The front end of a robot wrist's 8 mm tilting shaft needs a support that stands on the forearm's platform. Taking the shaft's axis and the wrist's centre as datum, the platform offers a vertical face 14 mm in front of the centre, a slot 19.2 mm wide whose floor lies 58 mm below the axis and whose walls end 47.7 mm below it, and M2 threads 6.6 mm to each side at 49.7 and 54.3 mm below; the shaft's flanged 8 × 12 × 3.5 mm bearing stands between 15.5 and 19 mm from the centre, with its flange inward, and the block that tilts on the shaft comes to 13 mm. A push on the fingers pulls the bearing up with about 490 N, and two pieces are made a year.

This is a post loaded mainly in tension, with a bearing at its head. I mill it from 5 mm 6061-T6 plate and ream the seat in the same set-up as the foot's end, so the shaft's height over the slot's floor is right.

The head is a 22 mm round. The bearing's flange stops on a step 2.7 mm from the outer face, and its end lies flush outside. Across the eye 45 mm² remain, so 490 N makes 11 MPa.

The shank stays 22 mm wide until just above the slot's walls, then steps to a 19 mm tongue that stands on the slot's floor. Four 2.2 mm holes take the screws.

A pocket 14 mm wide, 32 mm long and 3 mm deep lightens the inner face. It leaves a 2 mm skin with a 4 mm rib on each side.

CAD program (FreeCAD, mm):

```python
"""Upright. The origin lies on the shaft's axis in the outer face, 19 mm in front of the wrist's centre; y points up and z inward, to that centre.
The heights among the sizes below count from a level 102 mm under the axis."""

import math
import FreeCAD as App
import Part
from FreeCAD import Vector

Z = Vector(0, 0, 1)
SIDES = (-1, 1)
LEAD_IN = 0.3
CORNER = 1.2
CLEAR = {1.6: 1.8, 2: 2.2, 2.5: 2.7, 3: 3.4}
MF128 = (8, 12, 3.5, 9.2, 13.6, 0.8)
FLANGE_PLAY, SEAT_PRESS = 0.6, 0.01  # seats in metal are N7
WRIST_Z = 102
PLATE_T = 5
UPRIGHT_W = 22
UPRIGHT_FOOT = 44
UPRIGHT_STEP = 55.8
TONGUE_W = 19
UPRIGHT_SCREW_X, UPRIGHT_SCREW_ZS = 6.6, (47.7, 52.3)
UPRIGHT_SCREWS = [(s * UPRIGHT_SCREW_X, z) for s in SIDES for z in UPRIGHT_SCREW_ZS]
UPRIGHT_POCKET, UPRIGHT_POCKET_ZS, UPRIGHT_POCKET_DEPTH = 14, (60, 92), 3  # on the inner face


def at_z(points, z):
    return [Vector(x, y, z) for x, y in points]


def bores(solid, points, along, d, depth, lead=0):
    """Round holes from the points, with a lead-in chamfer at the mouth."""
    solid = solid.cut([Part.makeCylinder(d / 2, depth, p, along) for p in points])
    if lead:
        solid = solid.cut([Part.makeCone(d / 2 + lead, d / 2 - lead, 2 * lead, p, along) for p in points])
    return solid


def upright_outline():
    step, foot = UPRIGHT_STEP - WRIST_Z, UPRIGHT_FOOT - WRIST_Z
    w, t = UPRIGHT_W / 2, TONGUE_W / 2
    near = CORNER * (1 - math.sqrt(0.5))
    left = at_z([(-w, 0), (-w, step), (-t - CORNER, step)], 0)
    tongue = at_z([(-t, step - CORNER), (-t, foot), (t, foot), (t, step - CORNER)], 0)
    right = at_z([(t + CORNER, step), (w, step), (w, 0)], 0)
    edges = [Part.Arc(right[-1], Vector(0, w, 0), left[0]).toShape()]
    edges += Part.makePolygon(left).Edges
    edges.append(Part.Arc(left[-1], Vector(-t - near, step - near, 0), tongue[0]).toShape())
    edges += Part.makePolygon(tongue).Edges
    edges.append(Part.Arc(tongue[-1], Vector(t + near, step - near, 0), right[0]).toShape())
    edges += Part.makePolygon(right).Edges
    return Part.Face(Part.Wire(edges))


def upright_pocket():
    low, high = (z - WRIST_Z for z in UPRIGHT_POCKET_ZS)
    corner = Vector(-UPRIGHT_POCKET / 2, low, PLATE_T - UPRIGHT_POCKET_DEPTH)
    pocket = Part.makeBox(UPRIGHT_POCKET, high - low, UPRIGHT_POCKET_DEPTH, corner)
    return pocket.makeFillet(4.5, [e for e in pocket.Edges if e.BoundBox.ZLength > UPRIGHT_POCKET_DEPTH / 2])


UPRIGHT_HOLES = [(x, z - WRIST_Z) for x, z in UPRIGHT_SCREWS]


def flanged_seat(solid, size):
    """A bearing seat in a plate, sunk from the top so that the bearing ends flush with the underside."""
    floor = size[2] - size[5]
    solid = bores(solid, [Vector(0, 0, floor)], Z, size[4] + FLANGE_PLAY, PLATE_T)
    return bores(solid, [Vector(0, 0, floor)], -Z, size[1] - SEAT_PRESS, PLATE_T, LEAD_IN)


def make_upright():
    upright = upright_outline().extrude(Z * PLATE_T)
    upright = flanged_seat(upright, MF128)
    upright = upright.cut(upright_pocket())
    upright = bores(upright, at_z(UPRIGHT_HOLES, 0), Z, CLEAR[2], PLATE_T)
    return upright.removeSplitter()


result = make_upright()
Part.show(result)
```
